On a tote robot's fork, the top of one side wall and the rail beside it need a cover, 300 a year. The wall is 10 mm thick and has M4 threads in its outer face, 94 mm below its top edge and 18, 333 and 648 mm from its open end; a side cover's shoulder meets the wall 82 mm below that edge, ending 2 mm from its face. A telescopic arm slides past 23 mm inboard of the outer face, level with the cover's top, a lid lies on the wall from 640 mm on, and a slanting corner cover begins at 687 mm with its inner edge and at 688.2 mm with its outer one.

Nothing loads this cover, so it is 1.5 mm sheet of 5052, which bends without cracking, laser-cut and given a single fold.

Its upright face lies flat on the wall and is 108 mm high. That takes it 22 mm below the side cover's shoulder, so the three screws disappear behind that cover. With 1.5 mm of sheet on the wall, a gap of 0.5 mm remains to the shoulder's edge.

The top lip is 19 mm wide. It covers the wall and reaches over the rail, and stops 5.5 mm short of the sliding arm. It stands 2.5 mm clear of the wall's top edge.

Where the lid begins, the lip and the top 3 mm of the face are cut away, so that the lid can lie on the wall. The rim is 688.2 mm long: it overhangs the open end by 2 mm and leaves 0.8 mm to the corner cover's inner edge, and 2 mm to its outer one.

CAD program (CadQuery, mm):

```python
"""Near rim. x points outward, y toward the wall's open end, z up.

The wall's outer face lies at x = 269, its open end at y = 368 and its top edge at z = 280.
"""

import math
import cadquery as cq

CLEAR = {2: 2.4, 3: 3.4, 4: 4.5, 5: 5.5, 6: 6.6, 8: 9, 10: 11, 12: 13.5}  # ISO 273 medium


def grid(us, vs):
    return [(u, v) for u in us for v in vs]


def tan(angle):
    return math.tan(math.radians(angle))


THIN_T = 1.5
FORK_X = 295
FORK_END = 370
FORK_TOP = 284
CHAMFER_Y = -303
CHAMFER_ANGLE = 35
NOSE_Y = (-452, -383)
LID_Y = -272
RAIL_15 = dict(top=16)
TIP_X = 218
TIP_T = 3
MIDDLE_T = 6
MIDDLE_X = TIP_X + TIP_T + RAIL_15["top"]
WALL_X = MIDDLE_X + MIDDLE_T + RAIL_15["top"]
WALL_T = 10
WALL_OUT = WALL_X + WALL_T
RIM_Z, RIM_LIP, RIM_SCREWS = 176, 19, grid((-280, 35, 350), [186])


def chamfer_y(x):
    return CHAMFER_Y - (FORK_X - x) * tan(CHAMFER_ANGLE)


def make_near_rim():
    face = WALL_OUT + THIN_T
    bend = 2 * THIN_T
    rim = (
        cq.Workplane("XZ", origin=(0, FORK_END, 0))
        .moveTo(face, RIM_Z)
        .lineTo(face, FORK_TOP - bend)
        .tangentArcPoint((-bend, bend))
        .lineTo(face - RIM_LIP, FORK_TOP)
        .lineTo(face - RIM_LIP, FORK_TOP - THIN_T)
        .lineTo(face - bend, FORK_TOP - THIN_T)
        .tangentArcPoint((THIN_T, -THIN_T))
        .lineTo(face - THIN_T, RIM_Z)
        .close()
        .extrude(FORK_END - chamfer_y(face) - 2)
    )
    notch = cq.Workplane(origin=(0, NOSE_Y[0], FORK_TOP - bend)).box(
        face, LID_Y + 0.5 - NOSE_Y[0], bend, centered=False
    )
    screws = (
        cq.Workplane("YZ", origin=(face, 0, 0))
        .pushPoints(RIM_SCREWS)
        .circle(CLEAR[4] / 2)
        .extrude(-THIN_T)
    )
    return rim.cut(notch).cut(screws)


result = make_near_rim()
```
